A greased servo gearbox needs a wheel for its third reduction, 3.6 to 1, driven by a steel pinion of 10 teeth (module 0.4, 25°, shift 0.3) at 9.3 mm centres with 55 N on the teeth at stall. Measured upward from the top face of the output gear, which it overlaps, the driving teeth extend to 2.7 mm and a fixed bush face lies at 2.8 mm; the wheel is pressed on the 4.5 mm knurled shank of the next steel pinion, between 0.3 and 2.7 mm, and gives it 0.36 N m at stall and 172 rpm unloaded. The output shaft, 6.8 mm across, stands 11.25 mm from the wheel's axis, and 30,000 wheels a year are required, also sold as spares.

A ratio of 3.6 on ten teeth gives 36. The output shaft limits the size: its surface is 7.85 mm from the wheel's axis, and the tips reach 7.58 mm, which leaves 0.27 mm.

The wheel fills the shank's whole length, 2.4 mm, because 55 N on module 0.4 needs the width. The load is 55 / (2.4 x 0.4) = 57 MPa before form factor. Brass carries that in bending, but its flanks are the weak point: repeated hard stalls will mark them, and the wheel is accepted as a wear part. The pinion's 25° pressure angle eases them somewhat.

It stays a flat disc with a plain 4.5 mm bore. Bore, rim and one face are turned in one chucking, the disc is faced to thickness, and the teeth are hobbed. Thinning them by only 0.02 mm keeps play low this close to the output.

The part in CadQuery (millimetres):

```python
"""Third wheel. Its underside is at z = 0, 0.3 mm above the top face of the output gear."""

from math import acos, cos, degrees, pi, radians, sin, tan
import cadquery as cq


class Teeth:
    def __init__(self, module, count, shift, thinning, topping=0, pressure=20, dedendum=1.25):
        self.module = module
        self.count = count
        self.shift = shift
        self.thinning = thinning
        self.topping = topping
        self.pressure = pressure
        self.dedendum = dedendum

    @property
    def pitch(self):
        return self.module * self.count / 2

    @property
    def tip(self):
        return self.pitch + self.module * (1 + self.shift - self.topping)

    @property
    def root(self):
        return self.pitch - self.module * (self.dedendum - self.shift)


WHEEL_3 = Teeth(0.4, 36, -0.05, 0.02, pressure=25)
WHEEL_3_T = 2.4
SHANK_3_D = 4.5


def polar(radius, angle):
    return radius * cos(radians(angle)), radius * sin(radians(angle))


def gear_outline(teeth):
    """Involute spur gear, with a tooth on +X."""
    alpha, pitch = radians(teeth.pressure), teeth.pitch
    base = pitch * cos(alpha)
    thickness = teeth.module * (pi / 2 + 2 * teeth.shift * tan(alpha)) - teeth.thinning

    def half(radius):
        angle = acos(min(base / radius, 1))
        return degrees(thickness / (2 * pitch) + tan(alpha) - alpha - tan(angle) + angle)

    fillet_top, step = teeth.root + 0.3 * teeth.module, 360 / teeth.count
    middle = (fillet_top + teeth.tip) / 2
    outline = cq.Workplane("XY").moveTo(*polar(fillet_top, -half(fillet_top)))
    for k in range(teeth.count):
        a = k * step
        outline = (
            outline
            .threePointArc(polar(middle, a - half(middle)), polar(teeth.tip, a - half(teeth.tip)))
            .threePointArc(polar(teeth.tip, a), polar(teeth.tip, a + half(teeth.tip)))
            .threePointArc(polar(middle, a + half(middle)), polar(fillet_top, a + half(fillet_top)))
            .threePointArc(polar(teeth.root, a + step / 2), polar(fillet_top, a + step - half(fillet_top)))
        )
    return outline.close()


result = (
    gear_outline(WHEEL_3)
    .extrude(WHEEL_3_T)
    .faces(">Z")
    .workplane(origin=(0, 0, WHEEL_3_T))
    .hole(SHANK_3_D)
)
```
